- Larger gear of a spur pair in the cheek of a robot's wrist. It passes the flange drive from one cross shaft to the next.
- Heights are from the wrist's centre plane, outward.
- Partner: module 2, 42 teeth, 108 mm away, toothed from 85 to 97.
- Shaft: 17 mm round up to 80, then an external spline, module 1, 14 teeth, from 86 to 97, with a circlip groove just beyond.
- The inner ring of the shaft's bearing, 17 × 30 × 7, ends at 78, and the gear rests on it.
- Four screw heads stand up to 83, reaching 38 mm from the shaft's centre.
- Pocket: 71 mm radius; cover at 104.
- Torque 15 N m, peak 46; 2,400 rpm; greased.
- 800 per year.

Centres of 108 mm with a 42-tooth partner give 66 teeth, 136 mm over the tips and 3 mm clear of the pocket. The teeth are 12 mm wide, level with the partner's.

The screw heads decide the side view. A hub 21 mm across and 7 long rests on the bearing's inner ring and lifts the disc to 85, 2 mm above the heads. It is small enough to touch only the inner ring.

The hub's 17.04 bore sits on the last 2 mm of the round shaft, and the spline carries the torque. At peak its flanks see 46 N m / 7 mm over 14 teeth of 11 × 2 mm, about 21 MPa. The front face ends at 97, so the circlip holds the gear directly.

The disc stays solid. It is turned from 42CrMo4 at 36 HRC, and the teeth are hobbed last, with no hardening after them to warp so thin a wheel.

The model, in build123d:

```python
"""Transfer wheel."""

import math
from types import SimpleNamespace as Sizes
from build123d import *

RIGHT = Rot(90, 0, 0)
UP = Rot(0, 0, 0)
CUT = Mode.SUBTRACT


def polar(radius, angle, x=0, y=0):
    return x + radius * math.cos(math.radians(angle)), y + radius * math.sin(math.radians(angle))


def spin(angle):
    return Rot(0, 0, angle)


def up(height):
    return Pos(0, 0, height)


POSE = Sizes(swivel=-84, shoulder=51, elbow=-62, roll=0, bend=12, flange=0)
SLIP = 0.04
TRANSFER = Sizes(module=2, rear=66, front=42, hub=78, y=85, end=97)
SMALL_MITRE = Sizes(module=2.5, teeth=18, face=10)
SPLINE_6 = (1, 14)
BACKLASH = 0.1
SPLINE_PLAY = 0.03
TRANSFER_PHASE = 180 / TRANSFER.rear - (180 + 180 / SMALL_MITRE.teeth + POSE.bend)


def outline(points, plane=Plane.XY):
    """A sketch through corners (u, v) or (u, v, radius)."""
    if sum(a[0] * b[1] - a[1] * b[0] for a, b in zip(points, points[1:] + points[:1])) < 0:
        points = points[::-1]
    with BuildSketch(plane) as sketch:
        Polygon(*[p[:2] for p in points], align=None)
        for u, v, radius in (p for p in points if len(p) > 2 and p[2]):
            fillet(sketch.vertices().sort_by_distance((u, v, 0))[0], radius)
    return sketch.sketch


def broken(profile, edge):
    """The profile with a chamfer on each square outside corner."""
    sense = sum(a[0] * b[1] - a[1] * b[0] for a, b in zip(profile, profile[1:] + profile[:1]))
    points = []
    for before, here, after in zip(profile[-1:] + profile[:-1], profile, profile[1:] + profile[:1]):
        p = Vector(*here[:2])
        a, b = p - Vector(*before[:2]), Vector(*after[:2]) - p
        if edge and len(here) == 2 and p.X > 0 and a.cross(b).Z * sense > 0 and abs(a.dot(b)) < 1e-6 and min(a.length, b.length) > 3.2 * edge:
            points += [(q.X, q.Y) for q in (p - a.normalized() * edge, p + b.normalized() * edge)]
        else:
            points.append(here)
    return points


def turn(profile, at=UP, edge=0.5, mode=Mode.ADD):
    """Revolves (radius, z) corners about the z axis of at."""
    revolve(outline(broken(profile, edge), Plane(at * RIGHT)), Axis(at.position, Plane(at).z_dir), mode=mode)


def stepped(start, *steps):
    """The corners of a stepped shaft or bore: from start, each (diameter, end)."""
    return [point for (d, z1), z0 in zip(steps, [start, *(z for _, z in steps)]) for point in ((d / 2, z0), (d / 2, z1))]


def shaft(outside, inside=None, **how):
    """A turned piece from its stepped outside and its stepped bore, both toward +z."""
    profile = outside + (inside or [(0, outside[0][1]), (0, outside[-1][1])])[::-1]
    turn([p for k, p in enumerate(profile) if p != profile[k - 1]], **how)


def involute(angle):
    return math.tan(angle) - angle


def half_tooth(module, teeth, radius, backlash):
    """Half the angle that a 20 degree involute tooth covers at this radius."""
    pitch, pressure = module * teeth / 2, math.radians(20)
    return math.degrees((math.pi * module - 2 * backlash) / 4 / pitch + involute(pressure) - involute(math.acos(min(1, pitch * math.cos(pressure) / radius))))


def gear_outline(module, teeth, backlash, tip, root):
    """A gear with a tooth on +x; tip and root in modules from the pitch circle."""
    pitch = module * teeth / 2
    high, low = pitch + tip * module, pitch - root * module
    foot = max(low, pitch * math.cos(math.radians(20)))
    flank = [(r, half_tooth(module, teeth, r, backlash)) for r in (foot, pitch, high)]
    edges = []
    for middle in (360 * k / teeth for k in range(teeth)):
        rising, falling = [polar(r, middle - a) for r, a in flank], [polar(r, middle + a) for r, a in flank[::-1]]
        following = middle + 360 / teeth - flank[0][1]
        floor = [falling[-1], *[polar(low, middle + flank[0][1]), polar(low, following)] * (foot > low), polar(foot, following)]
        edges += [Edge.make_three_point_arc(*rising), Edge.make_line(rising[-1], falling[0]), Edge.make_three_point_arc(*falling), *map(Edge.make_line, floor, floor[1:])]
    return Face(Wire(edges))


def cut_teeth(module, teeth, z0, z1, phase=0):
    wheel = gear_outline(module, teeth, BACKLASH if module >= 2 else SPLINE_PLAY, 1.1, 1.25)
    with BuildSketch(Plane(up(z0) * spin(phase))) as gaps:
        Circle(module * (teeth / 2 + 1.5))
        add(wheel, mode=CUT)
    extrude(gaps.sketch, z1 - z0, mode=CUT)


def spline_outline(module, teeth):
    return gear_outline(module, teeth, -SLIP if module >= 2 else -SPLINE_PLAY, 1.2, 1.1)


def spline_bore(spline):
    return spline[0] * (spline[1] - 2)


def cut_spline(spline, z0, z1, at=UP):
    extrude(spline_outline(*spline).moved(at * up(z0)), z1 - z0, mode=CUT)


teeth = TRANSFER.rear
phase = -TRANSFER_PHASE

g = TRANSFER
with BuildPart() as gear:
    shaft(stepped(g.hub, (21, g.y), (g.module * (teeth + 2), g.end)), stepped(g.hub, (17 + SLIP, g.y), (spline_bore(SPLINE_6), g.end)), edge=0.3)
    cut_teeth(g.module, teeth, g.y, g.end)
    cut_spline(SPLINE_6, g.y, g.end, spin(phase))

result = gear.part
```
